Four a year are needed of this fixed top plate for a sprung, steered wheel. From the steering axis, it holds below it a slewing ring, 95 mm outside, by four M5 on an 83 mm circle; a motor saddle by M5 at x -94.5, y ±36.5; a servo drive by M4 at x -99 and -86, y -59, its lead rising at x -111; a grease tray by four M3 at x ±38.5, y ±66.7; and a guide hanger by four M6, 14 x 24 mm apart, round x -72, y 65.5. A 30 mm slip ring passes through, its stay on M3 at y ±21. Two 26 mm springs press down at y ±60, 470 N each at most. An 8 mm cable drops at x -54, y -59. The guide's rail starts at x -98.5, its post spans y 47.5 to 83.5, and a neighbour's post starts at x -124, y -83.5 to -47.5. The tyre pushes sideways with 420 N, 154 mm below.

Everything bolts to one plate, so its hole positions matter most. I mill it from both sides in 6061-T6, 10 mm thick.

The side force makes 420 N x 154 mm = 65 N m. If only a strip as wide as a 44 mm hanger carried that, it would see 89 MPa, which the alloy takes.

A seat 2 mm deep centres the slewing ring from below, with a relief inside it so that the inner ring turns free. Pockets of 27 mm, 2 mm deep, hold the springs in place.

The outline follows the obstacles: an ear reaches out over the hanger, the corner beside it stays 6.5 mm off the rail and 2.5 mm off the post, and the opposite corner stops 3 mm short of the neighbour's post. The cable way is open to the edge, so the cable can be laid in from the side.

CAD program (CadQuery, mm):

```python
"""Front module plate. Cut back at its own post and at that of the other module. The steering axis is at x = y = 0; z counts from the floor under the wheel."""

import cadquery as cq

MODULE = 1.5
CROWN_TEETH = 88
PINION_TEETH = 38
CROWN_Z = 127
CROWN_T = 8
STEER_X = -MODULE * (CROWN_TEETH + PINION_TEETH) / 2
SLEW, SLEW_Z, SLEW_SPLIT, SLEW_PCD = (35, 95, 15), CROWN_Z + CROWN_T + 1, 63, (45, 83)
CASE_BORE = 137
CASE_WALL = 2.5
CASE_PCD = 154
PINION_ROOM = MODULE * (PINION_TEETH + 2) + 2
SADDLE_X = (STEER_X - PINION_ROOM / 2 - 2, STEER_X + 23)
SADDLE_HALF = 42
PLATE_X = (SADDLE_X[0], CASE_BORE / 2 + CASE_WALL)
PLATE_Z = (149, 159)
SERVO_AT = (-100, -59)
SERVO_SCREW_X = (-99, -86)
SERVO_LEAD_X = -111
SLIP_D = 30
STAY_PITCH = 42
SPRING_D = 26
SPRING_Y = 60
SPRING_SEAT = 2
GUIDE_X = -116
GUIDE_Y = 65.5
HANGER_HEAD = (28, 24)
HANGER_PITCH = (14, 24)
FRONT_PLATE_HALF = 76
BLOCK = (44, 77.5, 30)
CLEAR = {3: 3.4, 4: 4.5, 5: 5.5, 6: 6.6, 8: 9}
LEAD_IN = 0.5
SLIP = 0.04
SIDES = (-1, 1)


def window(x0, x1, y0, y1, radius):
    """A cutter through the plate, with rounded corners."""
    return (
        cq.Workplane("XY", origin=((x0 + x1) / 2, (y0 + y1) / 2, PLATE_Z[0]))
        .rect(x1 - x0, y1 - y0)
        .extrude(PLATE_Z[1] - PLATE_Z[0])
        .edges("|Z")
        .fillet(radius)
    )


SADDLE_SCREWS = [(STEER_X, s * (SADDLE_HALF + PINION_ROOM / 2) / 2) for s in SIDES]
SERVO_SCREWS = [(x, SERVO_AT[1]) for x in SERVO_SCREW_X]
SPRING_SPOTS = [(0, s * SPRING_Y) for s in SIDES]
HANGER_X = GUIDE_X + BLOCK[2]
HANGER_SCREWS = [
    (HANGER_X + HANGER_HEAD[0] / 2 + i * HANGER_PITCH[0] / 2, GUIDE_Y + j * HANGER_PITCH[1] / 2)
    for i in SIDES
    for j in SIDES
]
CABLE_DROP = (-54, SERVO_AT[1])

(inner, outer), half, ear, waist = PLATE_X, FRONT_PLATE_HALF, GUIDE_Y + BLOCK[0] / 2, SADDLE_HALF + 3
back, (x, y) = SERVO_LEAD_X - 10, CABLE_DROP
bottom, top = PLATE_Z

# x, y and radius of each corner
corners = [
    (outer, -half, 6),
    (outer, half, 6),
    (HANGER_X + 46, half, 9),
    (HANGER_X + 30, ear, 3),
    (HANGER_X - 6, ear, 3),
    (HANGER_X - 6, waist, 8.2),
    (inner, waist, 6),
    (inner, -25, 6),
    (back, -waist, 9),
    (back, -half, 3),
]
plate = (
    cq.Workplane("XY", origin=(0, 0, bottom))
    .polyline([c[:2] for c in corners])
    .close()
    .extrude(top - bottom)
)
for cx, cy, radius in corners:
    plate = plate.edges(cq.selectors.NearestToPointSelector((cx, cy, (bottom + top) / 2))).fillet(radius)

# The slewing ring's seat, with a lead-in
recess = SLEW_Z + SLEW[2] - bottom
plate = (
    plate.pushPoints([(0, 0)])
    .circle((SLEW[1] + SLIP) / 2)
    .cutBlind(recess)
    .edges(cq.selectors.NearestToPointSelector((0, 0, bottom)))
    .chamfer(LEAD_IN)
    .pushPoints([(0, 0)])
    .circle((SLEW_SPLIT + 4) / 2)
    .cutBlind(recess + 1)
)

plate = plate.cut(window(x - 7, x + 7, -half - 7, y + 6, 6))  # cable way
plate = plate.cut(
    window(SERVO_LEAD_X - 7, SERVO_LEAD_X + 7, SERVO_AT[1] - 8, SERVO_AT[1] + 20, 4.2)
)  # for the wheel's plug

# Holes for slip ring, stay, motor saddle, grease tray, servo drive, springs and hanger
plate = (
    plate.copyWorkplane(cq.Workplane("XY", origin=(0, 0, top)))
    .pushPoints([(0, 0)])
    .hole(SLIP_D + 0.5)
    .polarArray(SLEW_PCD[1] / 2, 45, 360, 4)
    .hole(CLEAR[5])
    .pushPoints(SADDLE_SCREWS)
    .hole(CLEAR[5])
    .pushPoints(SERVO_SCREWS)
    .hole(CLEAR[4])
    .polarArray(STAY_PITCH / 2, 90, 360, 2)
    .hole(3)
    .polarArray(CASE_PCD / 2, 60, 360, 2)
    .hole(3)
    .polarArray(CASE_PCD / 2, 120, 360, 2)
    .hole(3)
    .pushPoints(SPRING_SPOTS)
    .hole(SPRING_D + 1, SPRING_SEAT)
    .pushPoints(HANGER_SCREWS)
    .hole(CLEAR[6])
)

result = plate
```
